- Keeps a 608 ball bearing (22 mm outside) in its pocket in a motor's end cap.
- The bearing stands 0.1 mm proud of the cap's flat face.
- It takes up to 240 N of thrust outward, and reverses with the motor.
- A circlip turns with the shaft just above the bearing and sweeps 13.4 mm across. It must run free.
- The cap offers two M3 threads, 15.5 mm either side of the axis.
- At right angles to them, a cable grommet begins 16.2 mm from the axis.
- Inside a sealed housing, up to 70 °C.
- 2,000 a year.

Only the bearing's outer ring may be touched, so the piece is a flat ring with two ears, laser-cut from 2 mm stainless 304 and deburred. A flat outline needs no tool, and stainless needs no plating.

The eye is 18.5 mm: it overlaps the outer ring by 1.75 mm all round and clears the circlip by 2.5 mm. The body is 27 mm across, 2.7 mm short of the grommet. The ears have a 4 mm radius round 3.4 mm holes and run into the body with 3 mm fillets.

The weakest section is across the eye, where two strips of 4.25 x 2 mm remain. If the thrust spreads evenly round the ring, 120 N at each screw with a 9 mm lever gives about 190 MPa. Annealed 304 yields at 215 MPa cold but near 185 MPa at 70 °C, so peak thrust alone could just bring the strips to yield.

Tightening bends them too. The ears start 0.1 mm above the cap, and the screws draw them down over the bearing's edge, 11 mm from the axis. When the ears' tips touch the cap, 19.5 mm out, the strips are at roughly 200 GPa x 1 mm x 0.1 mm / (8.5 mm x 11 mm) = 210 MPa, and full tightening takes them past yield. The ring then has a slight set, but it holds: with a section modulus of 5.67 mm³ and a 4.5 mm lever from screw to bearing edge, strips at 185 MPa still press the bearing home with 2 x 185 x 5.67 / 4.5 = 470 N, about twice the thrust. In 1.5 mm sheet that would fall to 260 N, so the sheet should not be thinner.

The part in OpenSCAD (millimetres):

```openscad
// Bearing retainer.

$fn = 96;

CLEAR_3 = 3.4;
RETAINER_T = 2.0;
RETAINER_R = 13.5;
RETAINER_EYE = 18.5;
RETAINER_X = 15.5;
RETAINER_EAR = 4.0;
FILLET = 3;

eps = 0.01;

module retainer_screws() {
    for (s = [-1, 1])
        translate([s * RETAINER_X, 0])
            children();
}

module outline() {
    // Round the inner corners where the ears meet the disc
    offset(r = -FILLET)
        offset(delta = FILLET) {
            circle(r = RETAINER_R);
            hull()
                retainer_screws()
                    circle(r = RETAINER_EAR);
        }
}

difference() {
    linear_extrude(height = RETAINER_T)
        outline();

    translate([0, 0, -eps])
        cylinder(h = RETAINER_T + 2 * eps, d = RETAINER_EYE);

    retainer_screws()
        translate([0, 0, -eps])
            cylinder(h = RETAINER_T + 2 * eps, d = CLEAR_3);
}
```
